This housing encloses a worm gear and carries its motor. Datum: output axis in the worm's plane; X to the motor, Y up, Z to the closed side.

- Wheel: 75 mm across, on Z. Worm: 36.5 mm across, along X at Y 50.
- Closed side: bearing 40 × 12 from Z 24.5 to 36.5, then a 0.5 mm shim, a 1.75 mm circlip and a 40 × 7 mm sealing cap.
- Open side: output flange seated at Z -40, with an 82 mm spigot reaching in to Z -31 and four M6 screws on a 96 mm circle at 45 degrees, entering 11 mm.
- Motor: face at X 85, 56 mm spigot reaching in to X 54, four M5 rods on a 92 mm square.
- M10 × 1 breather, high up.

Worm thrust peaks at 1.33 kN, and the 40 mm bearing sees up to 1.7 kN. It holds 0.3 litre of oil in a 40 °C hall and must shed the gear's heat. 2,000 a year.

The wheel needs only an 82 mm opening, but the oil room behind it is 122 × 133 mm. No solid tool can draw out of that, so I sand cast the housing in A356 round one core and mill it from three sides.

The outside drafts 1.2 degrees both ways from a parting in the worm's plane. Recesses in both sides bring the wall down to 6 mm, and the metal swells again round the motor spigot, the bearing boss and the flange seat. The swell round the spigot starts at X 47, well ahead of the motor bore's inner rim at X 53, and so keeps 6 mm there too. Started 3.5 mm nearer the motor, it would leave only 2.9 mm. Seven ribs on the end wall and six on top add cooling surface.

The M6 holes are drilled 16 mm deep from the seat and would break into the oil room, so bosses inside keep about 4 mm of metal under them. The motor flange is 10 mm thick, tapped right through for the rods, and a 6 mm cove blends it into the case. The 40 mm bore and the 82 mm opening share one axis, which keeps the output shaft square to the worm.

The model, in CadQuery:

```python
"""Gear housing."""

import math
import cadquery as cq

OUTPUT_Z = 70
CENTRES = 50
EDGE_BREAK = 0.4  # on the machined rims that a hand meets
PITCH = {3: 0.5, 4: 0.7, 5: 0.8, 6: 1, 10: 1, 12: 1, 16: 1.5, 25: 1.5}
CASE_END, CASE_TOP, CASE_BACK, CASE_HALF = 72, 83, 70, 37.5
CASE_CUT_TOP, CASE_CUT_FOOT, CASE_CUT_BACK, CASE_EDGE = 15, 5, 9, 1.5
CASE_DRAFT = 1.2
CASE_FOOT = OUTPUT_Z - CASE_HALF * math.tan(math.radians(CASE_DRAFT))  # the bottom rim
RECESS_HALF, RECESS_TOP, RECESS_FLOOR = 61.5, 72, 29.5
RIB_PITCH, END_GROOVE_DEPTH, TOP_GROOVE_DEPTH, RIB_SINK, GROOVE_FLOOR, GROOVE_LEAN = 9.7, 5, 4.2, 0.8, 5, 2.4
END_GROOVES, TOP_GROOVES, TOP_GROOVES_X = 8, 7, 4
BAND, END_BOSS_D, END_BOSS_DROP = 3.4, 19, 10
DOME_FOOT_D, DOME_EDGE_D, DOME_EDGE, DOME_CROWN = 124, 116, 36.5, 41
RING_D, RING_FACE, BOSS_D, CAP_FACE = 77, 44.5, 56, 47.5
LUG_FACE, LUG_INNER, LUG_OUTER, LUG_TIP_D = 42.5, 19, 13.5, 113
RIDGE_L, RIDGE_W, RIDGE_FACE, NECK_D, NECK_X = 68, 12.5, 32.5, 72, 48.5  # the neck starts far enough in to keep 6 mm at the motor bore's inner rim
BEAD_L, BEAD_W, BEAD_Y, BEAD_FACE = 62, 8, 64.5, 35
BREATHER_AT, BREATHER_SEAT = (-42, 55), 32
FLANGE_X, FLANGE_BACK, FLANGE_SIDE, FLANGE_BOW, FLANGE_CUT, FLANGE_COVE = 75, 85, 67.5, 73, 11, 6
ROD_SPAN = 92  # four tie rods on a circle of 130
FLANGE_HOLE_D, FLANGE_HOLE_AT = 4, (-52, 5)
ROOM_HALF, ROOM_TOP, ROOM_SIDE = 61, 72, 23.5  # oil room
SEAT_FACE, SEAT_D, OPENING_D = 40, 112, 82  # seat of the output flange
SEAT_SCREW_CIRCLE, NOSE_D, NOSE_BORE_X = 96, 56, 53
M6_THREAD, M6_DRILLED = 13, 16
B6203 = (17, 40, 12)
NEAR_BEARING_Y = -36.5
SHIM = 0.5
CLIP_T, CLIP_GROOVE_W, CLIP_GROOVE_DEEP = 1.75, 1.85, 1.25  # DIN 472


def tan(degrees):
    return math.tan(math.radians(degrees))


def polar(radius, degrees):
    return radius * math.cos(math.radians(degrees)), radius * math.sin(math.radians(degrees))


def circle_of(diameter, count, start=0):
    return [polar(diameter / 2, start + 360 * k / count) for k in range(count)]


def square_of(span):
    return [(a * span / 2, b * span / 2) for a, b in ((1, 1), (-1, 1), (-1, -1), (1, -1))]


def outline(points, plane="XY"):
    """A closed wire through points (u, v), or (u, v, radius) where the corner is rounded."""
    sketch = cq.Workplane(plane)
    for k, (u, v, *rounding) in enumerate(points):
        go = sketch.lineTo if k else sketch.moveTo
        if not rounding:
            sketch = go(u, v)
            continue
        radius, corner = rounding[0], cq.Vector(u, v)
        before, after = [(cq.Vector(*p[:2]) - corner).normalized() for p in (points[k - 1], points[(k + 1) % len(points)])]
        half = before.getAngle(after) / 2
        start = corner + before * (radius / math.tan(half))
        middle = corner + (before + after).normalized() * (radius / math.sin(half) - radius)
        end = corner + after * (radius / math.tan(half))
        sketch = go(start.x, start.y).threePointArc((middle.x, middle.y), (end.x, end.y))
    return sketch.close()


def cast_section(corners):
    """The wire to revolve about Z, from corners (diameter, z) or (diameter, z, radius)."""
    return outline([(d / 2, *rest) for d, *rest in corners], "XZ")


def pad(length, width, corner, at, rise, taper, edge):
    """A tapered block on a rounded rectangle, with its upper rim rounded."""
    corners = [(a * length / 2, b * width / 2, corner) for a, b in ((1, 1), (-1, 1), (-1, -1), (1, -1))]
    return outline(corners, cq.Plane.XY(at)).extrude(rise, taper=taper).edges(">Z").fillet(edge)


def tapped_hole(size, thread, drilled):
    """A blind tapped hole going down from z = 0."""
    core = size - PITCH[size]
    return cast_section([(0, 0), (size, 0), (size, -thread), (core, -thread), (core, -drilled), (0, -drilled - core / 2 * tan(20))]).revolve()


SEAT_SCREWS = circle_of(SEAT_SCREW_CIRCLE, 4, 45)
RODS = square_of(ROD_SPAN)
NEAR_CLIP_Y = NEAR_BEARING_Y - SHIM - CLIP_T


def worm_plane(x):
    return cq.Plane((x, CENTRES, 0), (0, 0, -1), (1, 0, 0))


def grooves(count, face, deep):
    """What a row of grooves takes out of the wall at Y = face, from the side face in to the parting band."""
    edge, flank = count * RIB_PITCH / 2, (RIB_PITCH - GROOVE_FLOOR) / 2
    points = [(edge + 2.5, face + 3), (-edge - 2.5, face + 3)]
    for k in range(count):
        left = k * RIB_PITCH - edge
        points += [(left, face - RIB_SINK + 0.8, 1)] if k else []
        points += [(left + flank, face - deep, 2.5), (left + RIB_PITCH - flank, face - deep, 2.5)]
    depth = CASE_HALF - BAND / 2
    wire = outline(points, cq.Plane.XY((0, 0, CASE_HALF))).val()
    row = cq.Solid.extrudeLinear(wire, [], cq.Vector(0, depth * tan(GROOVE_LEAN), -depth))
    return cq.Workplane(obj=row).mirror("XY", union=True)


def case_side(grow, z):
    """The housing's side outline at height z, grown by its draft."""
    end, top, foot, back = CASE_END + grow, CASE_TOP + grow, CASE_FOOT + grow, CASE_BACK + grow
    upper, lower, rear = (cut + grow * (1 - tan(22.5)) for cut in (CASE_CUT_TOP, CASE_CUT_FOOT, CASE_CUT_BACK))
    corners = [(upper - end, top), (-end, top - upper), (-end, lower - foot), (lower - end, -foot), (back - rear, -foot), (back, rear - foot)]
    return outline([*[(x, y, 3 + grow) for x, y in corners], (back, top)], cq.Plane.XY((0, 0, z))).val()


def case_block():
    """The case, drafted both ways from the parting."""
    half = cq.Solid.makeLoft([case_side(CASE_HALF * tan(CASE_DRAFT), 0), case_side(0, CASE_HALF)], True)
    return cq.Workplane(obj=half).edges(">Z").fillet(CASE_EDGE).mirror("XY", union=True)


def motor_flange():
    """The square flange with bowed sides, and the cove that blends it into the case."""
    side, short, grow = FLANGE_SIDE, FLANGE_SIDE - FLANGE_CUT, CASE_HALF * tan(CASE_DRAFT)
    face = cq.Workplane(worm_plane(FLANGE_X - 2)).moveTo(side, -short)
    for a, b in ((1, 0), (0, 1), (-1, 0), (0, -1)):
        at = [(a * u - b * v, b * u + a * v) for u, v in ((FLANGE_BOW, 0), (side, short), (short, side))]
        face = face.threePointArc(at[0], at[1]).lineTo(*at[2])
    flange = face.close().extrude(FLANGE_BACK + 6 - FLANGE_X).edges("|X").fillet(8)
    front, back, lean = FLANGE_X - grow, FLANGE_BACK, 80 * tan(CASE_DRAFT)
    flange = flange.intersect(outline([(front, 0), (front + lean, 80), (back, 80), (back, -80), (front + lean, -80)], "XZ").extrude(150, both=True))
    top, foot = CASE_TOP - CENTRES, FLANGE_COVE + 2 - FLANGE_BOW + 1
    neck = [(0, top + grow), (CASE_HALF, top, CASE_EDGE), (CASE_HALF, foot, CASE_EDGE), (0, foot - grow), (-CASE_HALF, foot, CASE_EDGE), (-CASE_HALF, top, CASE_EDGE)]
    flange = flange.union(outline(neck, worm_plane(CASE_BACK - 6)).extrude(12))

    def in_corner(edge):
        at = edge.Center()
        return front - 0.1 < at.x < FLANGE_X + 0.1 and abs(at.z) < CASE_HALF + 0.1 and foot - 1 < at.y - CENTRES < top + 1

    return flange.edges().filter(in_corner).fillet(FLANGE_COVE)


def dome(foot):
    """Dome, ring and cap boss of the closed side, with four lugs blended into them."""
    side = cast_section([(0, foot), (DOME_FOOT_D + 9, foot), (DOME_FOOT_D - 0.5, RECESS_FLOOR + 0.4, 2.5), (DOME_EDGE_D, DOME_EDGE, 2.5), (RING_D + 3, DOME_CROWN, 1.5), (RING_D - 1, RING_FACE, 2),
                         (BOSS_D + 6, RING_FACE, 1.5), (BOSS_D, CAP_FACE, 2), (0, CAP_FACE)]).revolve()
    inner, outer, flare = RING_D / 2 - 3, LUG_TIP_D / 2 + 4, 4
    sections = [
        outline([(inner, -LUG_INNER / 2 - more), (outer, -LUG_OUTER / 2 - more), (outer, LUG_OUTER / 2 + more), (inner, LUG_INNER / 2 + more)], cq.Plane.XY((0, 0, z))).val()
        for more, z in ((flare, DOME_EDGE - 3), (0, LUG_FACE))
    ]
    lug = cq.Workplane(obj=cq.Solid.makeLoft(sections))
    lug = lug.intersect(cast_section([(0, foot), (DOME_EDGE_D + 3, foot), (LUG_TIP_D, LUG_FACE), (0, LUG_FACE)]).revolve())
    lug = lug.edges(">Z").filter(lambda e: e.Center().x > inner + 1).fillet(1)
    for angle in (45, 135, 225, 315):
        side = side.union(lug.rotate((0, 0, 0), (0, 0, 1), angle))
    # The long curves where the lugs' flanks meet the dome
    return side.edges().filter(lambda e: e.geomType() != "LINE" and DOME_EDGE + 1 < e.Center().z < DOME_CROWN - 1 and e.Length() > 15).fillet(1.5)


def housing_outside():
    """The gear housing's outer shape."""
    case = case_block().union(motor_flange())
    # A recess in each side
    recess = pad(2 * RECESS_HALF, RECESS_TOP + RECESS_HALF, 3.5, (0, (RECESS_TOP - RECESS_HALF) / 2, -CASE_HALF), CASE_HALF - RECESS_FLOOR, 4, 2)
    case = case.cut(recess).cut(recess.mirror("XY"))
    # The seat of the motor's spigot swells out of both recesses, and a ridge runs along the top of each
    neck = [(NECK_X - 2, 0), (NECK_X - 2, 28), (NECK_X + 1, NECK_D / 2, 2), (RECESS_HALF + 2, NECK_D / 2), (RECESS_HALF + 2, 0)]
    swell = (
        outline(neck, cq.Plane.XY((0, CENTRES, 0)))
        .revolve(360, (0, 0, 0), (1, 0, 0))
        .intersect(cq.Workplane(origin=(0, CENTRES, 0)).box(160, 2 * (RECESS_TOP - CENTRES + 2), 100))
    )
    foot = RECESS_FLOOR - 1
    ridge = pad(RIDGE_L, 2 * RIDGE_W, 5, (0, RECESS_TOP, foot), RIDGE_FACE - foot, 15, 1.5)
    ridge = ridge.cut(cq.Workplane(origin=(0, RECESS_TOP + 2, 0)).box(2 * RIDGE_L, 40, 100, centered=(True, False, True)))
    bead = pad(BEAD_L, BEAD_W, 3.5, (0, BEAD_Y, RIDGE_FACE - 1), BEAD_FACE - RIDGE_FACE + 1, 20, 2)
    case = case.union(swell).union(ridge).union(ridge.mirror("XY")).union(dome(foot)).union(bead)
    case = case.union(cq.Workplane(obj=cq.Solid.makeCone(9.5, 8, BREATHER_SEAT - foot, cq.Vector(*BREATHER_AT, foot))))
    # Seat of the output flange
    case = case.union(cast_section([(0, -foot), (SEAT_D + 1.5, -foot), (SEAT_D, -SEAT_FACE), (0, -SEAT_FACE)]).revolve())
    # Cooling ribs on the top and the end wall, with a band along the parting and a round boss on it
    boss = cq.Solid.makeCone(END_BOSS_D / 2 + 1, END_BOSS_D / 2 - 1, 2 * END_GROOVE_DEPTH + 2, cq.Vector(END_GROOVE_DEPTH + 1 - CASE_END, -END_BOSS_DROP, 0), cq.Vector(-1, 0, 0))
    end_row = grooves(END_GROOVES, CASE_END, END_GROOVE_DEPTH).rotate((0, 0, 0), (0, 0, 1), 90).cut(cq.Workplane(obj=boss))
    top_row = grooves(TOP_GROOVES, CASE_TOP, TOP_GROOVE_DEPTH).translate((TOP_GROOVES_X, 0, 0))
    return case.cut(end_row).cut(top_row)


def oil_room():
    """What the sand core leaves hollow."""
    room = (
        cq.Workplane(origin=(0, (ROOM_TOP - ROOM_HALF) / 2, 0))
        .box(2 * ROOM_HALF, ROOM_TOP + ROOM_HALF, 2 * ROOM_SIDE)
        .edges("|Z").fillet(10)
        .edges("<Z or >Z").fillet(4)
    )
    room = room.union(cast_section([(56, ROOM_SIDE - 1), (108, ROOM_SIDE - 1), (102, 30.5, 3), (60, 35.5, 3)]).revolve())
    for x, y in SEAT_SCREWS:
        room = room.cut(cq.Workplane(obj=cq.Solid.makeCone(8, 6, 5.5, cq.Vector(x, y, -ROOM_SIDE - 1))))
    return room.cut(cq.Workplane(worm_plane(NOSE_BORE_X + 2)).circle(NECK_D / 2 - 2).extrude(12))


bore, groove_z = B6203[1], -NEAR_CLIP_Y
# The face that the motor stands on, and the seat of the output flange
housing = (
    housing_outside()
    .faces(">X").edges().chamfer(EDGE_BREAK)
    .faces(cq.selectors.NearestToPointSelector((0, 0, -SEAT_FACE))).edges().chamfer(EDGE_BREAK)
)
housing = housing.cut(oil_room())
# Bore of the 6203 and the cap, with its circlip groove, in line with the opening for the wheel
groove_d = bore + 2 * CLIP_GROOVE_DEEP
housing = housing.cut(
    cast_section([(0, 0), (bore + 2, 0), (bore + 2, ROOM_SIDE), (bore, ROOM_SIDE + 1), (bore, groove_z - CLIP_GROOVE_W), (groove_d, groove_z - CLIP_GROOVE_W), (groove_d, groove_z), (bore, groove_z),
                  (bore, CAP_FACE - 0.6), (bore + 1.2, CAP_FACE), (0, CAP_FACE)]).revolve()
)
housing = housing.cut(cast_section([(0, 0), (OPENING_D, 0), (OPENING_D, 1 - SEAT_FACE), (OPENING_D + 2, -SEAT_FACE), (0, -SEAT_FACE)]).revolve())
seat_hole = tapped_hole(6, M6_THREAD, M6_DRILLED).rotate((0, 0, 0), (1, 0, 0), 180)
for x, y in SEAT_SCREWS:
    housing = housing.cut(seat_hole.translate((x, y, -SEAT_FACE)))
housing = housing.cut(cq.Workplane(origin=(*BREATHER_AT, BREATHER_SEAT)).circle(5).extrude(-14))
# Bore for the motor's spigot, the tie rods' threads, and a small hole between the two rods on the closed side
housing = housing.cut(cq.Workplane(worm_plane(FLANGE_BACK)).circle(NOSE_D / 2).extrude(NOSE_BORE_X - FLANGE_BACK))
housing = housing.cut(cq.Workplane(obj=cq.Solid.makeCone(NOSE_D / 2, NOSE_D / 2 + 1, 1, cq.Vector(FLANGE_BACK - 1, CENTRES, 0), cq.Vector(1, 0, 0))))
housing = housing.cut(cq.Workplane(worm_plane(FLANGE_BACK)).pushPoints(RODS).circle(2.5).extrude(-12))
housing = housing.cut(cq.Workplane(worm_plane(FLANGE_BACK)).pushPoints([FLANGE_HOLE_AT]).circle(FLANGE_HOLE_D / 2).extrude(-12))

result = housing
```
